Students land this quadcopter hard, and its legs are the spare they will buy most. Design one leg to serve all four corners: 20,000 a year.

Datum: craft centre for x, outward along the arm; floor for z.
- The leg bears on a plate's underside at z = 144. The plate is 2 mm thick.
- Two M2.5 screws from below at x = 55, y = ±10.25, in flanged brass sleeves 4 mm in diameter and 4.5 mm long under the flange.
- Locating holes in the plate: 2.1 mm at x = 51.5, y = ±13. The leg must stay up by itself until screwed.
- Toe on the floor at about x = 150, for a steady stance.
- Standing load with payload: up to 4.2 N, on a front leg. A 150 mm level drop gives roughly 80 N under the toe.
- It should be light, and take a cable tie 3.6 mm wide.

At 20,000 a year a moulding is cheapest, and polycarbonate is tough and strong enough for the drop. The leg lies flat in the tool, parted at its middle; a slide forms the top face.

The leg is a curved beam 9.6 mm wide. Two open bays between flange and knee and three pockets down the shin leave rails at the edges, where bending is carried; a 1.8 mm web closes the pockets. A notch in the upper edge holds the cable tie. The tie is 3.6 mm wide and could not lie in a notch of 2 mm, so this one is 4 mm wide along the edge, with a flat floor 1 mm deep, which still keeps the tie from sliding. At a depth of 2 mm its corners would thin the rail over the bay nearer the flange from 3.7 mm to 2.9. The bending ends in the flange, so that is 4.6 mm thick and 30 mm wide, with the heel running in between the screws as a keel. A core from above keeps the keel from being a thick lump.

The brass sleeves carry the screws' clamping force, which polycarbonate alone would lose by creep. Two 2 mm pegs, 1.8 mm high, stay within the plate. Crush ribs to 2.4 mm grip its 2.1 mm holes until the screws go in.

ABS is easier to mould, but in ABS the estimate is yield at 65 N, short of the 80 N asked, and the leg would fail the 150 mm drop. Polycarbonate is about as stiff and yields at some 60 MPa against 45: 65 x 60 / 45 = 87 N, which meets it. The leg then weighs 15 g, against 13 in ABS. The sleeves' holes are 4.1 mm, so that the sleeves slide in with their screws: pressed into 3.96 mm, they would stretch the plastic round them for good by 0.04 / 3.96 = 1%, at which polycarbonate can crack. It also cracks from sharp corners under a blow, so those where the heel meets the flange are rounded to 1 mm, and those of the notch to 0.5 mm.

CAD program (CadQuery, mm):

```python
"""Leg, moulded in polycarbonate."""

import math
import cadquery as cq

LEG_H = 144
DRAFT = 1
LEAN = math.tan(math.radians(DRAFT))
LOW_SCREWS = [(55, 10.25), (55, -10.25)]
PEG_D = 2
PEG_H = 1.8
PEG_LEAD = 0.4
LEG_PEGS = [(51.5, 13), (51.5, -13)]
CRUSH_D, CRUSH_RIB = 2.4, 0.5  # over four crush ribs on a leg's pegs, which hold it on the plate until it is screwed
LEG_W, LEG_WEB = 9.6, 1.8
LEG_INSIDE = [(57.5, 134), (61.3, 129.3), (101, 109), (126, 69), (137.5, 0)]  # ends of tangent arcs, from the heel down
LEG_TOE = [(150, 0), (150, 1.8)]
LEG_OUTSIDE = [(144.5, 5), (132, 77), (110, 117.5), (106.5, 120.6)]  # from the toe up to the knee
LEG_BAYS = [
    ((65.3, 135.6), 4.4, (77.4, 129.9), 3.2, 150),
    ((86.8, 125), 2.7, (100.8, 116.3), 2.7, 150)]
LEG_POCKETS = [
    ((107.8, 110.5), 2.8, (124.8, 84), 2, 120),
    ((127.9, 76.4), 1.9, (136.3, 46.5), 2, 250),
    ((137.5, 40.4), 2.2, (141.1, 5), 1.8, 330)]
LEG_NOTCH, LEG_NOTCH_SIZE, LEG_NOTCH_R = (85.3, 133.3), (4, 1.8), 0.5  # its floor lies 1 mm below the edge; the rest stands clear
FLANGE_X, FLANGE_W, FLANGE_T, FLANGE_DRAFT = (49, 62), 30, 4.6, 0.6
KEEL_END, KEEL_CORE_X, KEEL_CORE = (59, 130.6), 55, (6, 3.6, 5.5)  # the heel runs in between the screws as a keel, cored from above
GUSSET_X, GUSSET_H = (58.6, 60.8), 11  # braces the flange from the heel
HEEL_R = 1  # rounds the corners where the heel meets the flange
BUSH_HOLE = 4.1  # the 4 mm sleeves slide in: a press fit could crack polycarbonate


def inset(edges, depth, height):
    """A closed counterclockwise chain of lines and arcs, moved in by depth and up to z = height."""
    up = cq.Vector(0, 0, height)
    inward = lambda tangent: cq.Vector(-tangent.y, tangent.x, 0)
    corners = []
    for before, after in zip(edges[-1:] + edges[:-1], edges):
        m, n = inward(before.tangentAt(1)), inward(after.tangentAt(0))
        corners.append(after.startPoint() + (m + n) * (depth / (1 + m.dot(n))) + up)
    moved = []
    for edge, start, end in zip(edges, corners, corners[1:] + corners[:1]):
        if edge.geomType() == "LINE":
            moved.append(cq.Edge.makeLine(start, end))
        else:
            middle = edge.positionAt(0.5) + inward(edge.tangentAt(0.5)) * depth + up
            moved.append(cq.Edge.makeThreePointArc(start, middle, end))
    return cq.Wire.assembleEdges(moved)


def drafted(edges, start, end):
    """The profile in x and z, run from y = -start to y = -end with sides that lean in by the draft angle."""
    wires = [inset(edges, 0, start), inset(edges, abs(end - start) * LEAN, end)]
    return cq.Solid.makeLoft(wires, True).rotate(cq.Vector(0, 0, 0), cq.Vector(1, 0, 0), 90)


def peg(ribs=0):
    """A locating peg with a lead-in, standing on z = 0."""
    r, straight = PEG_D / 2, PEG_H - PEG_LEAD
    body = (
        cq.Workplane("XZ")
        .polyline([(0, 0), (r, 0), (r - PEG_H * LEAN, straight), (r - PEG_LEAD, PEG_H), (0, PEG_H)])
        .close()
        .revolve(360, (0, 0, 0), (0, 1, 0))
    )
    if ribs:
        rib = (
            cq.Workplane("XZ")
            .polyline([(0, 0), (CRUSH_D / 2, 0), (CRUSH_D / 2 - PEG_H * LEAN, straight - PEG_LEAD), (r - PEG_LEAD, straight), (0, straight)])
            .close()
            .extrude(CRUSH_RIB / 2, both=True)
        )
        for i in range(ribs):
            body = body.union(rib.rotate((0, 0, 0), (0, 0, 1), i * 360 / ribs))
    return body


def arcs(points, way):
    """A chain of tangent arcs through the points; it sets out along way."""
    chain = []
    for start, end in zip(points, points[1:]):
        tangent = chain[-1].tangentAt(1) if chain else cq.Vector(way)
        chain.append(cq.Edge.makeTangentArc(cq.Vector(start), tangent, cq.Vector(end)))
    return chain


def lines(points):
    """A chain of straight edges through the points."""
    return [cq.Edge.makeLine(cq.Vector(a), cq.Vector(b)) for a, b in zip(points, points[1:])]


def leg_profile():
    inside, outside = arcs(LEG_INSIDE, (0, -1)), arcs(LEG_OUTSIDE, (-LEAN, 1))
    knee, thigh = outside[-1].endPoint(), outside[-1].tangentAt(1)
    toe = lines([LEG_INSIDE[-1], *LEG_TOE, LEG_OUTSIDE[0]])
    heel = lines([knee, knee + thigh * ((LEG_H + 1 - knee.y) / thigh.y), (LEG_INSIDE[0][0], LEG_H + 1), LEG_INSIDE[0]])
    return inside + toe + outside + heel


def leg_bay(start, r0, end, r1, run):
    """A curved slot that tapers from one round end to the other."""
    a, b = cq.Vector(start), cq.Vector(end)
    length = (b - a).Length
    heading = math.degrees(math.atan2(b.y - a.y, b.x - a.x))
    bow = math.degrees(math.asin(length / 2 / run))
    taper = math.degrees(math.asin((r0 - r1) / length))

    def rim(centre, r, degrees):
        angle = math.radians(heading + degrees)
        return centre + cq.Vector(r * math.cos(angle), r * math.sin(angle), 0)

    near = cq.Edge.makeThreePointArc(rim(a, r0, bow - taper + 90), rim(a, r0, 180), rim(a, r0, bow + taper - 90))
    far = cq.Edge.makeThreePointArc(rim(b, r1, taper - bow - 90), rim(b, r1, 0), rim(b, r1, 90 - bow - taper))
    return [
        near,
        cq.Edge.makeTangentArc(near.endPoint(), near.tangentAt(1), far.startPoint()),
        far,
        cq.Edge.makeTangentArc(far.endPoint(), far.tangentAt(1), near.startPoint()),
    ]


def leg_hollows():
    """What opens to the flange's top face: the holes for the bushes and the keel's core."""
    holes = (
        cq.Workplane("XY", origin=(0, 0, LEG_H))
        .pushPoints(LOW_SCREWS)
        .circle(BUSH_HOLE / 2)
        .extrude(-(FLANGE_T + 0.5))
    )
    core = (
        cq.Workplane("XY", origin=(KEEL_CORE_X, 0, LEG_H))
        .sketch().rect(*KEEL_CORE[:2]).vertices().fillet(1).finalize()
        .extrude(-KEEL_CORE[2], taper=2 * DRAFT)
    )
    return holes.union(core)


def make_leg():
    keel = (
        cq.Workplane("XZ")
        .polyline([
            (FLANGE_X[0] + 0.5, LEG_H + 1), (FLANGE_X[0] + 0.5, LEG_H - FLANGE_T), KEEL_END,
            (GUSSET_X[1], KEEL_END[1] + 2), (GUSSET_X[1], LEG_H + 1)])
        .close()
        .extrude(LEG_W / 2, taper=DRAFT)
    )
    flange = (  # bears on the plate's underside
        cq.Workplane("XZ", origin=(FLANGE_X[0], 0, LEG_H - FLANGE_T))
        .rect(FLANGE_X[1] - FLANGE_X[0], FLANGE_T + 1, centered=False)
        .extrude(FLANGE_W / 2, taper=FLANGE_DRAFT)
    )
    notch = (  # for a cable tie
        cq.Workplane("XZ", origin=(LEG_NOTCH[0], -LEG_W / 2, LEG_NOTCH[1]))
        .sketch().rect(*LEG_NOTCH_SIZE[::-1], angle=60).vertices().fillet(LEG_NOTCH_R).finalize()
        .extrude(-LEG_W / 2, taper=DRAFT)
    )
    sections = []
    for y, inset_x, height in ((LEG_W / 2 - 0.5, 0, GUSSET_H), (FLANGE_W / 2 - 1, 0.2, FLANGE_T - 0.4)):
        x0, x1 = GUSSET_X[0] + inset_x, GUSSET_X[1] - inset_x
        corners = [(x0, LEG_H - height), (x1, LEG_H - height), (x1, LEG_H), (x0, LEG_H)]
        sections.append(cq.Wire.makePolygon([cq.Vector(x, -y, z) for x, z in corners], close=True))
    gusset = cq.Solid.makeLoft(sections, True)

    leg = cq.Workplane(obj=drafted(leg_profile(), 0, LEG_W / 2)).union(keel).union(flange).union(gusset)

    under, reach, lean = LEG_H - FLANGE_T, HEEL_R - 0.02, (LEG_W / 2 + HEEL_R) * math.tan(math.radians(FLANGE_DRAFT))
    middle = reach - HEEL_R * math.sqrt(0.5)
    for x, z, way, length in (
            (FLANGE_X[0] + 1.7, under + lean, (1, 0, 0), FLANGE_X[1] - FLANGE_X[0] - 1.8),  # under the flange, from where the keel is 1 mm deep
            (FLANGE_X[1] - lean, under + 0.1, (0, 0, 1), FLANGE_T)):  # up the flange's outer end
        cove = (  # fills an inside corner, and bites slightly into both its walls
            cq.Workplane(cq.Plane((x, -LEG_W / 2, z), (0, -1, 0), way))
            .moveTo(-reach, -reach)
            .lineTo(reach, -reach)
            .lineTo(reach, reach - HEEL_R)
            .threePointArc((middle, middle), (reach - HEEL_R, reach))
            .lineTo(-reach, reach)
            .close()
            .extrude(length)
        )
        leg = leg.union(cove)

    for bay in LEG_BAYS:
        leg = leg.cut(drafted(leg_bay(*bay), LEG_W / 2, 0))
    leg = leg.cut(notch)
    for pocket in LEG_POCKETS:
        leg = leg.cut(drafted(leg_bay(*pocket), LEG_W / 2, LEG_WEB / 2))

    above = cq.Workplane("XY", origin=(100, 0, LEG_H)).box(200, 60, 10, centered=(True, True, False))
    leg = leg.cut(above)
    leg = leg.union(leg.mirror("XZ"))
    leg = leg.cut(leg_hollows())
    for x, y in LEG_PEGS:
        leg = leg.union(peg(ribs=4).translate((x, y, LEG_H)))
    return leg


result = make_leg()
```
